Inside a 110 kV transformer bushing, solid insulation must hold the voltage between a live tube, 50 mm outside, and the earthed flange body round it, and spread that voltage along the porcelains. Taking the flange's mounting face as zero, the earthed body has a 130 mm bore from −380 to +160 mm; the upper porcelain continues that bore to a live metal head at +1225 mm, with air outside; the lower porcelain, under oil, narrows inside from 130 mm at −380 to 66 mm at −680 mm, where a live end shield begins; and a test tap at +90 mm, earthed by its cap, must touch the insulation's last foil 59.5 mm from the axis. The production rate is 180 a year, each to work in oil at up to 100 °C with 71 kV to earth, and to pass 200 kV at power frequency and a 480 kV impulse.

Paper is wound to a 50 mm bore that fits the tube, with grading foils between its layers, up to 119 mm outside. That is the diameter at which the test tap touches. The last foil lies bare there, not under paper, so that the tap earths it. The build is 34.5 mm, so the 200 kV test puts 200 / 34.5 = 5.8 kV/mm across it on average. Without foils the paper next to the tube would see 200 / (25 × ln(59.5 / 25)) = 9.2 kV/mm.

The full diameter runs from −380 to +220 mm. It covers the whole earthed body and 60 mm beyond its upper edge.

From there both ends taper to 56 mm, which spreads the voltage lengthwise. The upper taper is 965 mm long, because air outside the porcelain holds less than oil: 0.21 kV/mm on test. The lower one needs only 280 mm, at 0.71 kV/mm, and follows the narrowing porcelain.

At least 5.5 mm is left all round for oil.

CAD program (build123d, mm):

```python
"""HV condenser."""

from types import SimpleNamespace as Sizes
from build123d import *

TURRET = Sizes(d=460, bore=380, t=20, circle=420, bolts=8, m=16, start=22.5, recess=398)
HV_SPRING = (130, 26, 167, 200)
HV = Sizes(seat=TURRET, neck=160, sleeve=380, body=1065, sheds=11, shed_d=272, trunk=175, tail=300, head_d=190, head=265, cap=25, spring=HV_SPRING)
TUBE_D = 50


def outline(corners, plane=Plane.XY):
    """A sketch through corners (u, v) or (u, v, radius)."""
    points, arcs = [Vector(c[:2]) for c in corners], []
    for corner, before, p, after in zip(corners, points[-1:] + points, points, points[1:] + points):
        if r := sum(corner[2:]):
            a, b = (before - p).normalized(), (after - p).normalized()
            sine, cosine = (a - b).length / 2, (a + b).length / 2
            arcs.append((p + a * (r * cosine / sine), p + (a + b).normalized() * (r / sine - r), p + b * (r * cosine / sine)))
        else:
            arcs.append((p,))
    lines = [Edge.make_line(a[-1], b[0]) for a, b in zip(arcs, arcs[1:] + arcs) if (a[-1] - b[0]).length > 1e-6]
    with BuildSketch(plane) as sketch:
        make_face(lines + [Edge.make_three_point_arc(*arc) for arc in arcs if len(arc) == 3])
    return sketch.sketch


def turned(corners, mode=Mode.ADD):
    """Revolves corners (r, z) about z."""
    revolve(outline(corners, Plane.XZ), Axis.Z, mode=mode)


def lathed(corners):
    with BuildPart() as part:
        turned(corners)
    return part.part


b = HV

r, low, high = b.trunk / 2 - 28, 20 - b.sleeve - b.tail, b.neck + b.body - 40

result = lathed([(TUBE_D / 2, low), (TUBE_D / 2 + 3, low), (r, -b.sleeve), (r, b.neck + 60), (TUBE_D / 2 + 3, high), (TUBE_D / 2, high)])
```
